Design the lower front cover of a driverless sweeper; 300 a year, outdoors. It wraps round the nose and carries sensors.

Datum: floor, centreline, and a plane 40 mm ahead of the front axle (x, positive aft).

- Side skirts start at x = 348, with their outside 443 mm from centre at 422 mm height and 448 mm at 112 mm. Their lower edge is at 77 mm.
- The covers above start at 462 mm height. A groove 40 mm deep runs between them and this cover.
- When lifted, the side brushes' discs pass under its sides at heights of 219 mm (x = −101), 205 mm (x = 4) and 189 mm (x = 123).
- Ultrasonic sensors need 20 mm holes: four at 256 mm height, 134 and 328 mm to each side, and one per side at x = 110, height 394 mm.
- Three cameras need 18 mm holes at 396 mm height, on centre and 240 mm to each side.
- A lamp lead passes each side at x = −90, height 396 mm.
- Ten steel brackets hold it from inside, each stuck on with a 50 × 18 mm pad of acrylic foam tape.

People may lean on it with 150 N.

A one-piece wrap about 900 mm wide and 610 mm long would need a very costly injection mould. At 300 a year I vacuum-form it from ABS, rout the edges and holes, and paint it.

The wall is 3 mm, but the sheet must start at about 10 mm. The tool is about 900 mm wide, 450 mm high and 610 mm deep. A sheet clamped at 1.1 × 0.65 m (0.72 m²) has to cover about 2.4 m² of tool and rim, so it thins to about 30%. That leaves 3 mm on average, and less at the corners.

It leaves its tool along the machine's length, so the sides draw in toward the nose by about 1.2°. Creases are rounded, since a sharp one would thin the hot sheet.

The top tucks in by 40 mm to form the lower half of the groove and ends at 460 mm. The front stands out furthest at a crease 285 mm up, then steps back below it. That fold also stiffens the wide front wall.

The lower edge sweeps from about 239 mm at the nose down to the skirt's level. It clears the raised brush discs by about 9 mm at the tightest place.

All sensor holes are cut square to the skin. The lamp leads get 8 mm holes. Leaning strength is to be tested.

The part in FreeCAD (millimetres):

```python
"""Lower nose."""

import math
import FreeCAD as App
import Part
from FreeCAD import Vector

UP = Vector(0, 0, 1)
LEFT = Vector(0, -1, 0)
SIDES = (-1, 1)  # left, right
WALL = 3  # vacuum-formed ABS
SEAM = 1.5  # gap between two covers
HALF_WIDTH, TUMBLE = 440, 9000  # at the waist; the sides lean in and would meet this far above it
WAIST_Z = 494
GROOVE_Z = 461
HUB_Z = 400
HOOD = [
    (340, -241, 400, 4.1, 2.9),
    (344, -222, 531, 4.5, 2.9),
    (352, -187, 663, 4.9, 2.9),
    (366, -136, 807, 5.3, 2.9),
    (390, -49, 962, 5.7, 3.0),
    (430, 127, 1080, 6.1, 3.2),
    (520, 391, 1065, 6.5, 3.6),
    (680, 648, 1011, 6.8, 4.1),
    (900, 900, 964, 7.3, 4.8),
    (1130, 1130, 933, 7.7, 5.6),
    (1360, 1360, 941, 8.2, 6.5),
]
BLEND = 3.5  # a crease is rounded over this length to each side
NOSE_SEAM_X = 347
DRAFT, TOOL_Z = 0.021, (40, 490)  # of the lower nose's sides; the levels that its forming tool reaches
ARCH = [(-190, 239), (-71, 234), (4, 226), (92, 208), (190, 172), (292, 112), (NOSE_SEAM_X + 4, 76)]  # lower edge over the brushes
CREASE_Z = 285  # under it the nose steps back
LAMP_Z = 396
SONAR_HOLE = 20
SONAR_Z = 394
LOW_SONAR_Z = 256
SIDE_SONAR_X, NOSE_SONAR_Y = 110, (134, 328)
CAMERA_HOLE = 18
CORNER_CAMERA_Y = 240


def solve(f, low, high):
    """Where f changes its sign between low and high."""
    rising = f(high) > f(low)
    for _ in range(32):
        middle = (low + high) / 2
        low, high = (low, middle) if (f(middle) > 0) == rising else (middle, high)
    return (low + high) / 2


def ease(t):
    return math.sin(math.pi / 2 * min(max(t, 0), 1)) ** 2


def hood_row(s):
    """The row at s, from 0 at the nose to 10 at the tail, on a cubic B-spline of the rows."""
    rows = [[2 * a - b for a, b in zip(HOOD[0], HOOD[1])], *HOOD, [2 * a - b for a, b in zip(HOOD[-1], HOOD[-2])]]
    k = min(max(int(s), 0), len(HOOD) - 2)
    t = s - k
    weights = ((1 - t) ** 3, 3 * t ** 3 - 6 * t * t + 4, -3 * t ** 3 + 3 * t * t + 3 * t + 1, t ** 3)
    return [sum(w * v for w, v in zip(weights, column)) / 6 for column in zip(*rows[k:k + 4])]


def hood_surface(s, angle):
    hub, crest_x, crest_z, full_up, full_across = hood_row(s)
    up, across, r = math.cos(math.radians(angle)), math.sin(math.radians(angle)), 1
    for _ in range(8):
        a, b = (r * up) ** full_up, abs(r * across) ** full_across
        r -= r * (a + b - 1) / (full_up * a + full_across * b)
    x, z = hub + (crest_x - hub) * r * up, HUB_Z + (crest_z - HUB_Z) * r * up
    return Vector(x, -HALF_WIDTH * r * across * (1 - (z - WAIST_Z) / TUMBLE), z)


def hood_normal(s, angle):
    along = hood_surface(s + 0.001, angle) - hood_surface(s - 0.001, angle)
    return along.cross(hood_surface(s, angle - 0.01) - hood_surface(s, angle + 0.01)).normalize()


def curve(points):
    spline = Part.BSplineCurve()
    spline.interpolate(Points=points, Parameters=[float(k) for k in range(len(points))])
    return spline.toShape()


def chain(run):
    """A closed wire: a spline through the run of points, and a line back to its start."""
    return Part.Wire([curve(run), Part.LineSegment(run[-1], run[0]).toShape()])


def waist():
    """The left half of the waist in plan, from the nose back: each point with its outward normal."""
    half = []
    for angle in range(0, 77, 4):
        s = solve(lambda s: hood_surface(s, angle).z - WAIST_Z, 0, 6)
        point, normal = hood_surface(s, angle), hood_normal(s, angle)
        half.append((Vector(point.x, point.y, 0), Vector(normal.x, normal.y, 0).normalize()))
    return half + [(Vector(x, -HALF_WIDTH, 0), LEFT) for x in (half[-1][0].x + 70, half[-1][0].x + 150)]


# The waist, drawn in ahead of the seam so that the lower nose comes off its tool
bumper_plan = [(p + Vector(0, DRAFT * min(NOSE_SEAM_X - p.x, 280) * ease((p.x + 160) / 220), 0), n) for p, n in waist()]
plan = curve([p for p, _ in bumper_plan])


def waist_station(x=None, y=None, side=-1):
    """The waist's point and normal at x along a side, or at y across the nose."""
    t = solve(lambda t: plan.valueAt(t).x - x if y is None else plan.valueAt(t).y + abs(y), plan.FirstParameter, plan.LastParameter)
    point, tangent = plan.valueAt(t), plan.tangentAt(t)
    return Vector(point.x, -side * point.y, 0), Vector(tangent.y, side * tangent.x, 0)


def inset(profile, depth):
    """A profile of (out, z), from the top down, moved in by depth with mitred corners; its ends keep their levels."""
    normals = [Vector(a[1] - b[1], b[0] - a[0], 0).normalize() for a, b in zip(profile, profile[1:])]
    shifts = [Vector(1 / normals[0].x, 0, 0), *((a + b) / (1 + a.dot(b)) for a, b in zip(normals, normals[1:])), Vector(1 / normals[-1].x, 0, 0)]
    return [(out - depth * shift.x, z - depth * shift.y) for (out, z), shift in zip(profile, shifts)]


def blended(profile, depth):
    """The same with its creases rounded: each becomes the start, the middle and the end of its blend."""
    outer, inner = ([Vector(out, z, 0) for out, z in points] for points in (profile, inset(profile, depth)))
    points = [inner[0]]
    for k in range(1, len(outer) - 1):
        ways = [(outer[k + step] - outer[k]).normalize() for step in (-1, 1)]
        start, end = (inner[k] + way * (BLEND + way.dot(outer[k] - inner[k])) for way in ways)
        points += [start, (start + inner[k] * 2 + end) / 4, end]
    return [(p.x, p.y) for p in (*points, inner[-1])]


def banded(rings):
    """The solid through the rings of a blended profile: straight bands, with a round one between each two."""
    bands = [rings[k:k + 2] for k in range(0, len(rings), 3)] + [rings[k:k + 3] for k in range(1, len(rings) - 1, 3)]
    faces = [Part.Face(rings[0]), Part.Face(rings[-1])]
    for band in bands:
        faces += Part.makeLoft(band, False, False, False, 8).Faces
    shell = Part.Compound(faces)
    shell.sewShape()
    return Part.Solid(shell)


def flare(z):
    """How far the lower sides stand outside the waist at height z."""
    return 3 + (422 - z) / 60


def bumper_profile(point, normal):
    """Shoulder, wall, crease and set-back band of the lower body; the nose stands further out than the sides."""
    nose = ease(-normal.x / 0.85)
    crease = CREASE_Z - 45 * (min(max(point.x + 160, 0), 420) / 255) ** 2
    return [(-7 - 39 * (TOOL_Z[1] - 436) / 28, TOOL_Z[1]), (-7, 436), (flare(422) + 12 * nose, 422), (flare(crease) + 34 * nose, crease), (flare(crease - 18) + 25 * nose, crease - 18), (flare(TOOL_Z[0]) + 25 * nose, TOOL_Z[0])]


def bumper_point(point, normal, z):
    profile = bumper_profile(point, normal)
    (a, high), (b, low) = next(pair for pair in zip(profile, profile[1:]) if pair[1][1] <= z)
    return point + normal * (a + (b - a) * (high - z) / (high - low)) + Vector(0, 0, z)


def flipped(points):
    return [Vector(p.x, -p.y, p.z) for p in points]


def across(half):
    """A left half that starts on the centre line, completed by its mirror image."""
    return flipped(half[:0:-1]) + half


def nose_body(depth):
    profiles = [blended(bumper_profile(p, n), depth) for p, n in bumper_plan]
    rings = [across([p + n * out + Vector(0, 0, z) for (p, n), (out, z) in zip(bumper_plan, level)]) for level in zip(*profiles)]
    return banded([chain(ring) for ring in rings])


def bumper_place(z, x=None, y=None, side=-1):
    """A place on the lower body, at x along a side or at y across the nose: its point and the direction square to the wall."""
    point, normal = waist_station(x, y, side)
    for _ in range(3):
        miss = bumper_point(point, normal, z)
        point, normal = waist_station(x=point.x + x - miss.x, side=side) if y is None else waist_station(y=abs(point.y) + y - abs(miss.y), side=side)
    along = normal.cross(UP)
    square = (bumper_point(point, normal, z + 1) - bumper_point(point, normal, z - 1)).cross(along)
    return bumper_point(point, normal, z), square.normalize()


def nose_sonars():
    return [bumper_place(LOW_SONAR_Z, y=y, side=s) for s in SIDES for y in NOSE_SONAR_Y] + [bumper_place(SONAR_Z, x=SIDE_SONAR_X, side=s) for s in SIDES]


def front_cameras():
    return [bumper_place(LAMP_Z, y=y, side=s) for y, s in ((CORNER_CAMERA_Y, -1), (0, -1), (CORNER_CAMERA_Y, 1))]


def lamp_leads():
    """Where the lamps' leads pass the nose."""
    return [bumper_place(LAMP_Z, x=-90, side=s) for s in SIDES]


def pierce(cover, places, d):
    """Holes square through a cover's wall."""
    for point, square in places:
        cover = cover.cut(Part.makeCylinder(d / 2, 5 * WALL, point - square * (2.5 * WALL), square))
    return cover


# side view of the cover, from the arch up to the groove and back to the seam
arch_points = [Vector(x, -500, z) for x, z in ARCH]
arch = Part.BSplineCurve()
arch.interpolate(Points=arch_points, InitialTangent=Vector(1, 0, 0), FinalTangent=Vector(1, 0, -0.55))
seam_x = NOSE_SEAM_X - SEAM / 2
seam_t = solve(lambda t: arch.value(t).x - seam_x, arch.FirstParameter, arch.LastParameter)
outline = Part.makePolygon([
    arch.value(seam_t),
    Vector(seam_x, -500, GROOVE_Z - 1),
    Vector(-300, -500, GROOVE_Z - 1),
    Vector(-300, -500, ARCH[0][1]),
    arch_points[0],
])
side_view = Part.Face(Part.Wire([arch.toShape(arch.FirstParameter, seam_t)] + outline.Edges))

nose = nose_body(0).common(side_view.extrude(Vector(0, 1000, 0)))
nose = nose.cut(nose_body(WALL))
nose = pierce(nose, nose_sonars(), SONAR_HOLE)
nose = pierce(nose, front_cameras(), CAMERA_HOLE)
nose = pierce(nose, lamp_leads(), 8)

result = nose
Part.show(result)
```
